- Carries a connecting plate on the splined output shaft of a small servo.
- Datum: shaft axis at the case's top pad, z = 0.
- Shaft: 16-tooth spline, 5.8 mm over the tips and 5.0 mm at the roots, from z = 0.2 to 2.2, with an M3 pilot hole in its end.
- Plate: front face at z = 3.0, M2 pilot holes on a 12 mm circle at 45°. The M3 centre screw comes through the plate from its far side.
- The plate's M2 × 6 screws (heads 3.4 × 0.8 mm) can be reached only from the servo side, before the assembly goes onto the shaft.
- A fixed ring of 17.7 mm bore surrounds the space.
- Torque: 0.66 N m blocked. Tilt is taken by the ring, which leaves up to 54 N of pull in the centre screw.
- 4,000 a year.

There are 3 mm between pad and plate, and the screw heads must disappear into them. The horn is a disc of 16 mm, 2.8 mm thick, which runs 0.2 mm above the pad. Four slots 1 mm deep in its underside take the 0.8 mm heads and leave 1.8 mm of resin under them.

The spline socket is 2 mm deep and 0.02 mm tight on each side. The centre screw draws it on and clamps the 0.8 mm web above it against the shaft's end. At 0.66 N m the flanks carry 0.66 / 0.0027 = 244 N. Over 16 teeth, 0.4 mm high and about 1.3 mm long between the lead-ins, that is some 29 MPa, so I use PA6-GF30.

Each plate screw takes 0.66 / (4 × 0.006) = 28 N. The disc is injection moulded and parted at its outer face, with socket and slots formed from below.

The part in CadQuery (millimetres):

```python
"""Plate horn. Carries a joint plate; its four M2 screws lie sunk in the underside.
The case's top pad, z = 0 in the brief, is at z = 13 here."""

import math
import cadquery as cq

GRIP = 0.02  # a light press fit is this tight on each side
M2_CLEAR = 2.1
M2_SINK = 3.7
M3_CLEAR = 3.1
SHAFT_D = 5.8
SHAFT_END = 15.2
SPLINE_ROOT = 5
SPLINE_TEETH = 16
HORN_CIRCLE = 12
HUB = 13.2
HORN_FACE = 16
HORN_R = 8
HORN_HEAD_SEAT = 14.2


def polar(r, degrees):
    return r * math.cos(math.radians(degrees)), r * math.sin(math.radians(degrees))


def spline(tight=0):
    return [polar((SPLINE_ROOT if k % 2 else SHAFT_D) / 2 - tight, 180 * k / SPLINE_TEETH) for k in range(2 * SPLINE_TEETH)]


def spline_socket():
    """A hub's socket: the centre screw draws it onto the spline, tight on every flank."""
    socket = cq.Workplane("XY", origin=(0, 0, HUB)).polyline(spline(GRIP)).close().extrude(SHAFT_END - HUB)
    mouth_r = SPLINE_ROOT / 2 - GRIP + 0.5
    lead_in = cq.Solid.makeCone(mouth_r, mouth_r - 0.6, 0.6, cq.Vector(0, 0, HUB))
    return socket.union(cq.Workplane(obj=lead_in))


horn = cq.Workplane("XY", origin=(0, 0, HUB)).circle(HORN_R).extrude(HORN_FACE - HUB)

head_start = (HORN_CIRCLE - M2_SINK) / 2
head_pocket = (
    cq.Workplane("XY", origin=(head_start, 0, HUB))
    .box(2 * HORN_R - head_start, M2_SINK, HORN_HEAD_SEAT - HUB, centered=(False, True, False))
    .edges("|Z")
    .fillet(1.7)
)
for turn in (45, 135, 225, 315):
    horn = horn.cut(head_pocket.rotate((0, 0, 0), (0, 0, 1), turn))

# M2 on a 12 mm circle
screw_holes = (
    cq.Workplane("XY", origin=(0, 0, HUB))
    .polarArray(HORN_CIRCLE / 2, 45, 360, 4)
    .circle(M2_CLEAR / 2)
    .extrude(HORN_FACE - HUB)
)
centre_hole = cq.Workplane("XY", origin=(0, 0, HUB)).circle(M3_CLEAR / 2).extrude(HORN_FACE - HUB)

result = horn.cut(screw_holes).cut(spline_socket()).cut(centre_hole)
```
